Some builders want a pushrod at an odd angle, or want to drill their own hole. For them we pack a round horn with each micro servo, 200,000 a year.

It fits an output spline of 20 teeth, 3.9 mm over the tips and 3.5 mm at the roots. From the spline's tip, a fixed collar lies 2.7 mm below, and a boss on the case, 5.75 mm off the axis, lies 2.5 mm below. A 1.7 x 4 mm screw with a 3.0 mm head holds the horn; its pilot in the spline is 3.9 mm deep.

Provide ready holes for 0.9 mm wire in four directions 90 degrees apart, at two radii between 5 and 8 mm. Leave free area between them. The servo stalls at 0.124 N m. There must be no play on the spline, and the horn should survive damp air and repeated fitting.

A full disc gives a hole position at any angle, so the plate is a plain circle of 19.2 mm. Four rows carry 1.0 mm holes at radii of 5.8 and 7.8 mm, and the sectors between them stay clear for drilling.

The inner holes see the most force: 0.124 / 0.0058 = 21 N. On 0.9 mm wire in a 1.3 mm plate that is 18 MPa of bearing pressure, which damp PA6 stands. Nylon also gives a little, so the socket can be 0.03 mm under the spline and grip without play.

The hub is 5.7 mm across, which leaves about 0.9 mm round the socket. The socket is 2.3 mm deep, so the hub stops 0.4 mm above the collar. The plate sits at the hub's outer end, well clear of the case's boss. The screw head rests in a shallow seat. It is injection moulded, with the gate at the rim between two rows.

The part in CadQuery (millimetres):

```python
"""Disc horn, drawn upside down: its outer face lies on z = 0, the socket opens upward, and the spline's tip stops at z = 1.1."""

import math
import cadquery as cq

DRAFT = 0.5  # degrees
SPLINE_D = 3.9
SPLINE_ROOT_D = 3.5
SPLINE_TEETH = 20
ARM_T, HUB_D, HUB_H = 1.3, 5.7, 3.4
SOCKET_H, SOCKET_PRESS, SOCKET_LEAD_IN = 2.3, 0.03, 0.5  # a horn is pushed onto the spline, and has no play
HORN_HOLE_D, HORN_HEAD_D, HORN_HEAD_H = 1.9, 3.4, 0.5  # seat of the horn screw
LINK_D, LINK_PITCH = 1, 2
DISC_D, DISC_LINKS = 19.2, 7.8


def polar(radius, angle):
    return radius * math.cos(math.radians(angle)), radius * math.sin(math.radians(angle))


def lean(depth):
    """How far a drafted face leans over a depth."""
    return depth * math.tan(math.radians(DRAFT))


def mouth(d, size, z):
    """The lead-in of a bore that opens upward at the height z."""
    return cq.Workplane(obj=cq.Solid.makeCone(
        d / 2 + size, d / 2 - size, 2 * size, pnt=cq.Vector(0, 0, z), dir=cq.Vector(0, 0, -1)
    ))


def spline_outline(press):
    """The serration of the output shaft; with a press, that of a horn's socket."""
    step = 360 / SPLINE_TEETH
    corners = [(SPLINE_ROOT_D, -0.4), (SPLINE_D, -0.12), (SPLINE_D, 0.12), (SPLINE_ROOT_D, 0.4)]
    return [polar((d - press) / 2, (k + at) * step) for k in range(SPLINE_TEETH) for d, at in corners]


def link_row(reach, count, angles):
    """Places of the linkage holes, from the outermost of each row inward."""
    return [polar(reach - k * LINK_PITCH, angle) for angle in angles for k in range(count)]


def horn(plate, links):
    """A flat plate with its linkage holes, under a hub with the spline socket and the screw's seat."""
    hub = cq.Workplane(obj=cq.Solid.makeCone(
        HUB_D / 2, HUB_D / 2 - 2 * lean(HUB_H - ARM_T), HUB_H - ARM_T, pnt=cq.Vector(0, 0, ARM_T)
    ))
    socket = (
        cq.Workplane("XY", origin=(0, 0, HUB_H))
        .polyline(spline_outline(SOCKET_PRESS))
        .close()
        .extrude(-SOCKET_H)
    )
    return (
        plate.faces(">Z")
        .workplane(origin=(0, 0, ARM_T))
        .pushPoints(links)
        .hole(LINK_D)
        .union(hub)
        .cut(socket)
        .cut(mouth(SPLINE_ROOT_D, SOCKET_LEAD_IN, HUB_H))
        .faces("<Z")
        .workplane(origin=(0, 0, 0))
        .cboreHole(HORN_HOLE_D, HORN_HEAD_D, HORN_HEAD_H)
    )


plate = cq.Workplane("XY").circle(DISC_D / 2).extrude(ARM_T)

result = horn(plate, link_row(DISC_LINKS, 2, (45, 135, 225, 315)))
```
